Please draw the turning core of our six-pin lock cylinder. Depth zero is its front face.

- Shell: 9 mm bore to depth 14.5, with a 10 mm counterbore 1.25 deep. Float 0.05 mm each way, kept by a 0.9 mm clip for a 7 mm groove.
- Key: a cross 5 mm wide and 13 long, three wings 1.1 thick, the one at 270° 1.5. Its 6 mm shoulder stops on the face.
- Pins: 1.9 mm across, with a 0.5 mm tip and flanks at 30° to the tip's face. They stand radially at depths 3, 4.3, 5.6, 6.9, 8.2 and 9.5, at 0, 90, 180, 0, 90 and 180°. Without a key their tips rest 0.9 mm from the axis.
- Rear end at depth 17.4: a steel tang, 5.18 x 1.2, is pressed 3 mm into the 0° and 180° wings.

Torque 1 N m, damp car, 100,000 a year.

Turning, drilling and broaching to close fits point to free-cutting brass C360. The body is 8.94 mm, 0.06 under its bore. A 9.8 x 1.2 mm head stops it going through, and a groove from depth 14.5 to 15.45 places the clip for the 0.05 mm float.

The keyway is broached right through a 2 mm pilot hole. It is 5.1 mm across with 1.2 mm wings, and 1.6 mm for the thick one, so the key goes in one way only. The same 1.2 mm wings grip the tang at the rear. Between keyway and clip groove 0.83 mm of brass remains at the thinnest, by the thick wing's corners.

Pin chambers are 2 mm across, wider than the wings. Each stops at full diameter 1.3 mm from the axis, and the shoulders left beside the wing catch the pin's cone with its tip at 0.9 mm. Without them the pins would drop across the keyway and block the key.

The model, in CadQuery:

```python
"""Core."""

from math import radians, tan
import cadquery as cq

CORE_HEAD_D = 9.8
FIT = 0.06
SHELL_L = 14.5
SHELL_BORE = 9
CORE_HEAD_T = 1.2
CORE_L = 17.4
CORE_D = SHELL_BORE - FIT
CLIP_GROOVE_D = 7
CLIP_GROOVE_W = 0.95
CLIP_T = 0.9
END_PLAY = 0.05  # the core floats so far each way: less than the pins' play, so that they still rise while the key is pushed or pulled
CLIP_GROOVE_Z = SHELL_L + END_PLAY + CLIP_T - CLIP_GROOVE_W
KEYWAY, WING_SLOT, GUIDE_SLOT, PILOT_D = 5.1, 1.2, 1.6, 2
CHAMBER_D = 2
PIN_D = 1.9
PIN_TIP_D = 0.5
PIN_REST = 0.9
FIRST_STACK, STACK_STEP = 3, 1.3
STACKS = [(90 * (k % 3), FIRST_STACK + k * STACK_STEP) for k in range(6)]  # wing and depth of each pin stack
RAMP = 30
SLOPE = tan(radians(RAMP))
PIN_CONE = (PIN_D - PIN_TIP_D) / 2 * SLOPE


def cross(width, wing, guide):
    """The corners of key and keyway; the lower wing is thicker, so that the key enters one way only."""
    tip, w, g = width / 2, wing / 2, guide / 2
    side = [(g, -tip), (g, -w), (tip, -w), (tip, w), (w, w), (w, tip)]
    return side + [(-x, y) for x, y in reversed(side)]


def turned(outline):
    return cq.Workplane("XZ").polyline(outline).close().revolve(360, (0, 0, 0), (0, 1, 0))


def radial(piece, angle, depth, r):
    """The piece at r from the cylinder's axis on that wing, looking outward."""
    return (
        piece.rotate((0, 0, 0), (0, 1, 0), 90)
        .translate((r, 0, depth))
        .rotate((0, 0, 0), (0, 0, 1), angle)
    )


def drilled(d, length):
    """A drilled hole, from where its point ends outward."""
    return turned([(0, -d / 2 / tan(radians(59))), (d / 2, 0), (d / 2, length), (0, length)])


front, rear = CLIP_GROOVE_Z, CLIP_GROOVE_Z + CLIP_GROOVE_W
core = turned([(0, 0), (CORE_HEAD_D / 2 - 0.2, 0), (CORE_HEAD_D / 2, 0.2), (CORE_HEAD_D / 2, CORE_HEAD_T), (CORE_D / 2, CORE_HEAD_T), (CORE_D / 2, front),
               (CLIP_GROOVE_D / 2, front), (CLIP_GROOVE_D / 2, rear), (CORE_D / 2, rear), (CORE_D / 2, CORE_L), (0, CORE_L)])

keyway = (
    cq.Workplane("XY")
    .polyline(cross(KEYWAY, WING_SLOT, GUIDE_SLOT)).close()
    .extrude(CORE_L)
)
pilot = cq.Workplane("XY").circle(PILOT_D / 2).extrude(CORE_L)
core = core.cut(keyway.union(pilot))

chamber = drilled(CHAMBER_D, CORE_D / 2)
for angle, depth in STACKS:
    core = core.cut(radial(chamber, angle, depth, PIN_REST + PIN_CONE))

result = core
```
